Learners put propellers into the grass, and the motor's shaft must survive it. This part sits on the shaft and carries the propeller, which a stretched rubber ring holds down. A struck propeller must be able to tip off.

Datum is the face on which the propeller sits. The shaft is 2.98 mm in diameter and ends 2 mm above that face. The motor's turning cap begins 8 mm below it. The propeller's hub is 11 mm across, with a 5.5 mm bore that is 4 mm deep. The ring needs a hook on each side, below the seat.

At full speed, 8,000 rpm, the propeller lifts with 7 N and takes 0.107 N m. Thirty a year.

The propeller must run true at 8,000 rpm yet leave easily. A short cone does both: 5.4 mm at its foot centres the 5.5 mm bore, and it narrows to 4.2 mm over 2 mm of height. A tipped hub is free after 2 mm of lift. The cone ends flush with the shaft, so nothing catches above it.

Below the seat the body is 9 mm across and 6 mm high, which leaves 2 mm over the motor's cap. An M2 thread runs right across at half height. Two screws in it clamp the shaft from opposite sides, and their heads stand out as the ring's hooks. The wall is 3 mm, over seven turns of thread for each screw.

I turn it from 6061-T6 bar with a 3 mm bore, so seat, cone and bore share one axis. The cross hole is drilled and tapped in a jig.

The model, in OpenSCAD:

```openscad
// Prop saver.

$fn = 96;

shaft_d = 3;
saver_d = 9;
saver_h = 6;
saver_spigot_d = 5.4;  // a short cone, from which a struck propeller tips off
saver_spigot_top_d = 4.2;
saver_spigot_h = 2;
eps = 0.01;

difference() {
    union() {
        translate([0, 0, -saver_h])
            cylinder(d = saver_d, h = saver_h);
        cylinder(d1 = saver_spigot_d, d2 = saver_spigot_top_d, h = saver_spigot_h);  // its foot centres the propeller
    }
    translate([0, 0, -saver_h - eps])
        cylinder(d = shaft_d, h = saver_h + saver_spigot_h + 2 * eps);
    translate([0, 0, -saver_h / 2])
        rotate([90, 0, 0])
            cylinder(d = 2, h = saver_d + 2 * eps, center = true);  // M2 on both sides
}
```
